The middle stage of a three-stage telescopic camera column needs a shell, 80 a year, for dry indoor use; measure from the column's axis and up from the stage's mouth. Inside it, at 120° spacing, stand three carriers 62 wide whose outer faces lie 111 from the axis; they run from z 6 to a head plate at z 791 and have M6 threads at ±20, z 25, while outside, on the same three sides, guide blocks 42 high centred at z 516 and 746 have their mounting faces at 116.5, with M3 threads at ±12.5 and ±10 from each centre, for screws driven from inside through the carriers. Between those sides the next stage out leaves 109 from the axis and the next stage in needs 72; at most 445 of the shell ever shows, and a hard stop bends it with up to 300 N m at the lower blocks.

The carriers and blocks want three flat faces, and the stages between them want a close fit, so the section is a hexagon with three narrow faces 116 from the axis and three wide ones at 91.8. Extruded 6063 gives that shape in one die, with walls of 4 and 3.

Even a round tube of only 90 radius and 3 wall would have π × 90² × 3 = 76,000 mm³, so 300 N m gives about 4 MPa before the local rise at holes.

An extrusion is not accurate enough for guides. I mill seats 0.5 deep across the narrow faces for the blocks, which leaves a nominal 1 mm outside and 1 mm inside for picked shims.

The block screws are driven across the column, so each has a 9 mm hole in the opposite wide wall. The lowest of these holes starts at z 501.5, above the 445 that shows.

The tube is 784.5 long and ends 0.5 below the head plate, so the carriers set the stage's length.

CAD program (CadQuery, mm):

```python
"""Middle tube."""

from math import cos, radians, sin
import cadquery as cq

CLEAR = {3: 3.4, 4: 4.5, 5: 5.5, 6: 6.6, 8: 9, 10: 11}
Z_CHASSIS = 2250
STROKE, OUT = 400, 265
APOTHEM, NARROW = (146, 116, 86), (92, 78, 66)  # the three narrow faces: distance from the axis, width
WIDE = [a / 2 + w / 2 * sin(radians(60)) for a, w in zip(APOTHEM, NARROW)]  # the three wide faces: distance from the axis
NARROW_WALL, WIDE_WALL = 4, (3.5, 3, 3)
BLOCK_SEAT = 0.5
BUFFER_H = 30
Z_STAGE = (1450, 1140, 815)
MOUTH_SCREWS = ((25, 25), (20, 25), (17, 45))  # bright pair on each narrow face: half spacing, height
COLLAR_T = 6
HEAD_T = 12
CLOSED_GAP = 90  # between the heads of the moving stages
STAGE_TOP = (Z_CHASSIS - HEAD_T - Z_STAGE[0],
             Z_CHASSIS - 2 * HEAD_T - BUFFER_H - OUT - Z_STAGE[1],
             Z_CHASSIS - 2 * HEAD_T - BUFFER_H - CLOSED_GAP - 2 * OUT - Z_STAGE[2])
GUIDE_Z = 50
SLIDER_L = 42

THIRDS = (0, 120, 240)
SLIDER_HOLES = [(x, z) for z in (-10, 10) for x in (-12.5, 12.5)]


def mouth_screws(stage):
    half, z = MOUTH_SCREWS[stage]
    return [(-half, z), (half, z)]


def sliders_z(stage):
    """Heights of a moving stage's guide blocks: the lower one meets its stop at full stroke."""
    return Z_STAGE[stage - 1] + GUIDE_Z + SLIDER_L / 2 + STROKE - OUT - Z_STAGE[stage], STAGE_TOP[stage] - 45


def slider_screws(stage):
    return [(x, z + dz) for z in sliders_z(stage) for x, dz in SLIDER_HOLES]


def hexagon(stage, narrow=0, wide=0):
    """A stage's outline, its narrow and its wide faces moved outward."""
    a = APOTHEM[stage] + narrow
    half = (WIDE[stage] + wide - a / 2) / sin(radians(60))
    return [(x * cos(t) + a * sin(t), x * sin(t) - a * cos(t))
            for t in map(radians, THIRDS) for x in (-half, half)]


stage = 1

length = STAGE_TOP[stage] - COLLAR_T - 0.5
base = cq.Workplane("XY", origin=(0, 0, COLLAR_T))
bore = (
    base.polyline(hexagon(stage, -NARROW_WALL, -WIDE_WALL[stage])).close()
    .extrude(length)
    .edges("|Z").fillet(3)
)
tube = (
    base.polyline(hexagon(stage)).close()
    .extrude(length)
    .edges("|Z").fillet(6)
    .cut(bore)
)

face = cq.Workplane("XZ", origin=(0, -APOTHEM[stage], 0))
mouth_holes = face.pushPoints(mouth_screws(stage)).circle(CLEAR[6] / 2).extrude(-NARROW_WALL)
seats = (
    face.pushPoints([(0, z) for z in sliders_z(stage)])
    .rect(2 * NARROW[stage], SLIDER_L)
    .extrude(BLOCK_SEAT, both=True)
)
slider_holes = face.pushPoints(slider_screws(stage)).circle(CLEAR[3] / 2).extrude(-NARROW_WALL)
# ways in for the driver, always inside the stage above
driver_holes = cq.Workplane("XZ").pushPoints(slider_screws(stage)).circle(9 / 2).extrude(-APOTHEM[stage])

for angle in THIRDS:
    for tool in (mouth_holes, seats, slider_holes, driver_holes):
        tube = tube.cut(tool.rotate((0, 0, 0), (0, 0, 1), angle))

result = tube
```
